Under the electronics tray of a flying camera dolly hang a sensor and leads that rain and spray must not reach. This part closes them in from below.

Datum: the tray's underside and centre.
- Tray: round, 163 mm radius.
- Frame bar: 40 mm wide, crossing right under the tray down to -40 mm. Leads lie along it out to 26.8 mm from its middle.
- Sensor: under the bar down to -70 mm, 80 × 48 mm.
- Hood above the tray: its lip is at tray level, 173 mm radius inside. Water runs off it.
- Fixing points: four M4 nuts at 164.5 mm radius, 24 mm down, at 20, 160, 200 and 340 degrees from the bar.
- Room: down to -120 mm.
- Light; no tool over 2,000 euros.
- Ten a year.

Ten large, thin shells a year rule out an injection mould, so I vacuum-form ASA sheet, which stands sun and rain. The process asks for draft and soft corners. The wall leans 4 degrees, the lower edge has a 40 mm radius and the bottom is crowned by 24 mm, which also stiffens the 2 mm shell.

The rim has a 169 mm radius and rises 8 mm above the tray's underside, inside the hood. Water leaving the hood's lip therefore falls outside it, across a gap of about 4 mm. The bottom lies at -102 mm, which leaves at least 28 mm under the sensor.

After forming, two notches 60 mm wide are trimmed down to -41 mm. They pass the bar with its leads. Four 4.5 mm holes take the screws, and a 6 mm hole at the lowest point lets out any water that gets in.

At 54 mm, the notches' edges would clear the leads by only 0.2 mm, less than the 0.25 mm of play that the screws have in their holes, so they could chafe them. At 60 mm they clear them by 3.2 mm.

That leaves 10 mm open on either side of the bar, where driven spray would reach the sensor and leads. Each notch therefore gets a curtain of 2 mm closed-cell rubber, glued inside the wall up to the rim and cut to fit closely round the bar's sides and underside. It is slit from its top edge for the leads, so that the bowl still goes on from below. What seeps in along them leaves by the 6 mm hole.

The model, in build123d:

```python
"""Bowl. The tray's underside lies at z = 660, and the bar runs along x."""

import math
from functools import cache
from build123d import *

Z = Vector(0, 0, 1)
CLEAR = {2.5: 2.9, 3: 3.4, 4: 4.5, 5: 5.5, 6: 6.6}  # ISO 273
TUBE = 40
TOP_Z = 640
TRAY_Z = TOP_Z + TUBE / 2
SHELL, DRAFT = 2, 4
DRAIN_D = 6
BOWL_R, BOWL_RIM, BOWL_LOW, BOWL_EDGE, BOWL_CROWN, NOTCH_W = 169, 668, 558, 40, 24, 60  # glued rubber curtains close the notches round bar and leads
LUG_W = 20
LUG_HOLE = 24
BOWL_LUG_R = BOWL_R - SHELL - (BOWL_RIM - TRAY_Z) * math.tan(math.radians(DRAFT)) - LUG_W**2 / 8 / BOWL_R
BOWL_LUGS = (20, 160, 200, 340)
LOW, HIGH, MID = Align.MIN, Align.MAX, Align.CENTER
DOWN = (MID, MID, HIGH)


def spots(way, *points):
    """Places on a face that looks along way."""
    return [Location(Plane(point, z_dir=way)) for point in points]


def drill(at, d, depth):
    with Locations(*at):
        Cylinder(d / 2, depth, align=DOWN, mode=Mode.SUBTRACT)


def block(x, y, z, mode=Mode.ADD):
    with Locations((min(x), min(y), min(z))):
        Box(abs(x[1] - x[0]), abs(y[1] - y[0]), abs(z[1] - z[0]), align=LOW, mode=mode)


def nearest(items, *points):
    return [items.sort_by_distance(point)[0] for point in points]


FRONT = Plane.XZ
SLOPE = math.radians(DRAFT)
LUG_FACE = Rot(0, 90 - DRAFT, 0) * Pos(-LUG_HOLE, 0, 0)  # the screw's place on the bent lug that carries its nut
BOWL_LUG_AT = [Rot(0, 0, a) * Pos(BOWL_LUG_R, 0, TRAY_Z) * Rot(180, 0, 0) for a in BOWL_LUGS]


def dome(radius, rim, tip, edge, crown, wall=0, beyond=0):
    """A tapered shell's solid body from its rim to its crowned end, less wall all round."""
    way = math.copysign(1, tip - rim)
    end = radius - (abs(tip - rim) - crown) * math.tan(SLOPE)
    sphere = (end**2 + crown**2) / (2 * crown)
    with BuildPart() as solid:
        with BuildSketch(FRONT) as half:
            with Locations((0, tip - way * sphere)):
                Circle(sphere - wall)
            cone = lambda z: (radius - wall / math.cos(SLOPE) - way * (z - rim) * math.tan(SLOPE), z)
            corners_ = [(0, rim - way * beyond), cone(rim - way * beyond), cone(tip + way), (0, tip + way)]
            Polygon(*corners_[::int(way)], align=None, mode=Mode.INTERSECT)
            fillet(nearest(half.vertices(), (end, tip - way * crown, 0)), edge - wall)
        revolve(axis=Axis.Z)
    return solid.part


BOWL = (BOWL_R, BOWL_RIM, BOWL_LOW, BOWL_EDGE, BOWL_CROWN)
NOTCH_LOW = TOP_Z - TUBE / 2 - 1
DRAIN = spots(-Z, (0, 0, BOWL_LOW - 1))[0]
SHELL_SCREW = LUG_FACE * Pos(0, 0, SHELL + 0.3)


@cache
def make_bowl():
    with BuildPart() as bowl:
        add(dome(*BOWL))
        add(dome(*BOWL, SHELL, 1), mode=Mode.SUBTRACT)
        block((-2 * BOWL_R, 2 * BOWL_R), (-NOTCH_W / 2, NOTCH_W / 2), (NOTCH_LOW, BOWL_RIM), Mode.SUBTRACT)
        drill([lug * SHELL_SCREW * Pos(0, 0, 1) for lug in BOWL_LUG_AT], CLEAR[4], 6)
        drill([DRAIN], DRAIN_D, 6)
    return bowl.part


result = make_bowl()
```
